- Two of these set the gap between the rolls of a small hand mill, one at each end. 4,000 a year.
- Heights are from the top of the steel plate that each screw runs in. The plate has an M10 × 1.5 thread, 24.5 mm deep.
- The screw presses on a hardened pad, 12 mm across. With the rolls shut the pad's top is at −31.5 mm; it rises 7 mm.
- A bridge 6 mm thick, with a 10 mm hole, must ride up and down on the screw. Its underside is at +11.5 mm with the rolls shut.
- Above the bridge a gear 10 mm thick, with a 7 mm square hole, turns the screw. The user lifts it off now and then; an M4 screw and washer hold it.
- Thrust is up to 11.9 kN, and torque up to 12 N m.
- The bridge must stay free while the gear is clamped.

The thrust passes from the tip to the plate's thread. I end the screw in a plain tip 8 mm across and 3 mm long. Inside its chamfer the end face sees 11.9 kN/43 mm² = 277 MPa, which 42CrMo4 carries. Being smaller than the thread's core, it still draws back through the plate if its edge spreads a little. Fully open, 20.5 mm of thread remains engaged.

A 13 mm collar carries the bridge. Above it the journal is 9.7 mm across, because the screw leans slightly in its thread and would bind in a close hole. The journal is 6.2 mm long, so the gear seats on the screw's own shoulder and leaves the bridge 0.2 mm free.

The square is 6.97 mm and ends 0.2 mm below the gear's top, so the washer clamps. The screw is turned from bar, with a relief under the collar for the threading tool. The square is milled and the whole is blackened.

The model, in OpenSCAD:

```openscad
// Gap screw. z = 0 is the collar's top, on which the bridge rides.

$fn = 96;
eps = 0.01;

EDGE = 0.5;  // chamfer on turned ends
SLIP = 0.03;  // keyed and square seats, off the shaft
FLOAT = 0.2;  // end play
PITCH = [[3, 0.5], [4, 0.7], [5, 0.8], [6, 1], [8, 1.25], [10, 1.5]];  // ISO metric coarse
ROLL_D = 43;
PINION = [1.5, 10, 0.4, 0.06];
WHEEL = [1.5, 39, 0.1, 0.06];
SHAFT_Z = 24;
LOWER_Z = SHAFT_Z + PINION[0] * ((PINION[1] + WHEEL[1]) / 2 + PINION[2] + WHEEL[2]);
UPPER_Z = LOWER_Z + ROLL_D;
BLOCK_UP = 20;
PAD_H = 8;
PAD_SINK = 2;
PAD_TOP = UPPER_Z + BLOCK_UP - PAD_SINK + PAD_H;
GEAR_T = 10;
GEAR_SQUARE = 7;
GEAR_THREAD = 4;
GEAR_TAP = 9;
BRIDGE_T = 6;
BRIDGE_Z = 173.5;
JOURNAL_D = 10;
BRIDGE_PLAY = 0.3;  // on the gap screws, which lean a little in their threads
GAP_THREAD = 10;
GAP_COLLAR_D = 13;
GAP_COLLAR_H = 3.5;
DOG_D = 8;
DOG_L = 3;

// From z = 0 down, with the drilled hole beyond it.
module tapped(d, depth) {
    core = d - lookup(d, PITCH);
    drilled = depth + 3 * lookup(d, PITCH);
    rotate_extrude()
        polygon([
            [0, eps],
            [d / 2, eps],
            [d / 2, -depth],
            [core / 2, -depth],
            [core / 2, -drilled],
            [0, -drilled - 0.3 * core]
        ]);
}

// What is milled off a shaft's end to leave a square.
module square_drive(flats, length) {
    linear_extrude(length)
        difference() {
            circle(flats);
            square(flats - SLIP, center = true);
        }
}

tip = PAD_TOP - BRIDGE_Z;
seat = BRIDGE_T + FLOAT;
top = seat + GEAR_T - FLOAT;
journal = JOURNAL_D - BRIDGE_PLAY;

// relief for the threading tool, under the collar
pitch = lookup(GAP_THREAD, PITCH);
core = GAP_THREAD - 1.5 * pitch;
relief_r = 0.5;
dog_chamfer = 0.3;

module screw() {
    difference() {
        rotate_extrude()
            polygon([
                [0, tip],
                [DOG_D / 2 - dog_chamfer, tip],
                [DOG_D / 2, tip + dog_chamfer],
                [DOG_D / 2, tip + DOG_L],
                [GAP_THREAD / 2, tip + DOG_L + 1],
                [GAP_THREAD / 2, -GAP_COLLAR_H - 2.6 * pitch],
                [core / 2, -GAP_COLLAR_H - 1.2 * pitch],
                for (a = [180 : -7.5 : 90])
                    [core / 2 + relief_r * (1 + cos(a)), -GAP_COLLAR_H - relief_r * (1 - sin(a))],
                [GAP_COLLAR_D / 2 - EDGE, -GAP_COLLAR_H],
                [GAP_COLLAR_D / 2, -GAP_COLLAR_H + EDGE],
                [GAP_COLLAR_D / 2, 0],
                [journal / 2, 0],
                [journal / 2, top - EDGE],
                [journal / 2 - EDGE, top],
                [0, top]
            ]);
        translate([0, 0, seat]) square_drive(GEAR_SQUARE, GEAR_T);
        translate([0, 0, top]) tapped(GEAR_THREAD, GEAR_TAP);
    }
}

screw();
```
